Under the base of a wafer transfer slide, a 15-pole D connector must be held facing forward so that the host's cable plugs in, with its shell earthed to the base through the holder. The datum is the base's underside, midway between two M3 threads that are 23 mm apart in lands 9 mm wide; the connector's centre lies 16 mm below it, the front of its flange 8.5 mm in front, its shell, 26 x 9.2 mm, points forward, and its flange, 39.2 x 12.5 mm, has M3 threads 33.3 mm apart. Plugging in pushes rearward with 50 N, the module works in a clean room and is wiped with alcohol, and 120 are built a year.

The connector hangs at right angles to the face it is fixed to, so a folded angle is enough. It is laser-cut from 1.5 mm 304 sheet, which needs no tool of its own at 120 a year. The steel is passivated and left uncoated: a paint or anodised layer would insulate the shell from the base.

Plugging in bends the foot most at its screw row, where two 3.4 mm holes leave 39.2 mm of its 46 mm width. The stress is 50 × 15.25 / 14.7 = 52 MPa, about a quarter of 304's yield.

The connector sits behind the panel, so the push presses its flange away from the sheet and its two screws hold it. The cutout, 26.8 x 10 mm, leaves 0.4 mm round the shell. The panel reaches 26 mm down and covers the whole flange, with 3.4 mm to spare at each side. Its lower corners are rounded to 2 mm, and the bend has an inside radius equal to the sheet.

The part in CadQuery (millimetres):

```python
"""Connector bracket. Origin: on the base's underside, over the middle of the front face."""

import cadquery as cq

CLEAR = {2: 2.4, 2.5: 2.9, 3: 3.4, 4: 4.5}
BASE_T = 12
PANEL_W, PANEL_H, PANEL_T, PANEL_R = 46, 26, 1.5, 2
PANEL_Y, PANEL_FOOT = 120, 16
PANEL_SCREW_X, PANEL_SCREW_Y = 11.5, 130
SOCKET_Z, SOCKET_SCREWS, SOCKET_HOLE_D, SOCKET_CUTOUT = -28, 33.3, 3.4, (26.8, 10)
SIDES = (-1, 1)


t = PANEL_T
cutout = cq.Sketch().rect(*SOCKET_CUTOUT).vertices().fillet(PANEL_R)
socket = cq.Workplane("XZ", origin=(0, 0, SOCKET_Z + BASE_T))

bracket = (
    cq.Workplane("YZ")
    .moveTo(PANEL_FOOT, 0)
    .lineTo(2 * t, 0)
    .tangentArcPoint((0, -2 * t), relative=False)
    .lineTo(0, -PANEL_H)
    .lineTo(t, -PANEL_H)
    .lineTo(t, -2 * t)
    .tangentArcPoint((2 * t, -t), relative=False)
    .lineTo(PANEL_FOOT, -t)
    .close()
    .extrude(PANEL_W / 2, both=True)
    .faces("<Z")
    .edges("|Y")
    .fillet(PANEL_R)
)
bracket = (
    bracket.copyWorkplane(socket)
    .placeSketch(cutout)
    .cutBlind(-t)
    .copyWorkplane(socket)
    .rarray(SOCKET_SCREWS, 1, 2, 1)
    .circle(SOCKET_HOLE_D / 2)
    .cutBlind(-t)
    .copyWorkplane(cq.Workplane("XY"))
    .pushPoints([(s * PANEL_SCREW_X, PANEL_SCREW_Y - PANEL_Y) for s in SIDES])
    .hole(CLEAR[3], t)
)

result = bracket
```
